Grease must stay in a wheel-bearing housing and dust must stay out. This part seals the joint between the housing's flat end face and a cast-iron cover. From the bearing's centre, the cover's flange is 178 mm in diameter and its spigot 139.94 mm, entering a bore of 140 mm with a 1 mm chamfer at its mouth. Six M8 screws on a 160 mm circle clamp the joint. Both faces are machined. Four holes that held the housing for machining run through it from end face to end face. They open in 14 mm counterbores on the same circle, midway between screws, and the seal has to cover them. The spigot also sets the bearing's end play, so the seal's thickness has to be small and known: 0.5 mm is allowed for it. The joint is opened only for bearing service. 480 a year.

Machined faces and six screws need only a thin flat seal. I use oil paper, listed as card, 0.5 mm thick. It fills small tool marks and compresses little, so the end play stays close to what the spigot sets. Soft rubber would let the cover's position depend on how hard the screws are tightened.

The outside matches the flange at 178 mm. The inside is 142 mm, 1 mm clear of the spigot all round, so no edge is pinched as the cover goes in, and the paper ends level with the rim of the bore's chamfer.

Six holes of 9 mm pass the M8 screws. They leave 4.5 mm of paper on both the inner and the outer side. Over the housing's four counterbores the paper stays whole, but it rests on only 2 mm of face on either side of each. These are the narrowest places of the seal, so their edges must be free of burrs and clean when the cover goes on.

A laser cuts the outline and holes from sheet without a die.

The part in FreeCAD (millimetres):

```python
"""Gasket."""

import FreeCAD as App
import Part
from FreeCAD import Vector
from math import cos, radians, sin

CLEAR = {3: 3.2, 5: 5.5, 6: 6.6, 8: 9, 10: 11, 12: 13.5}  # clearance holes for screws
COVER_D = 178
COVER_PCD = 160
COVER_SCREWS = 6
COVER_START = 45
BEARING_D = 140
GASKET_T = 0.5


def polar(pcd, count, start=0):
    return [(pcd / 2 * cos(radians(start + 360 * k / count)), pcd / 2 * sin(radians(start + 360 * k / count))) for k in range(count)]


COVER_HOLES = polar(COVER_PCD, COVER_SCREWS, COVER_START)

gasket = Part.makeCylinder(COVER_D / 2, GASKET_T)
gasket = gasket.cut(Part.makeCylinder(BEARING_D / 2 + 1, GASKET_T))
for x, y in COVER_HOLES:
    gasket = gasket.cut(Part.makeCylinder(CLEAR[8] / 2, GASKET_T, Vector(x, y, 0)))

result = gasket
Part.show(result)
```
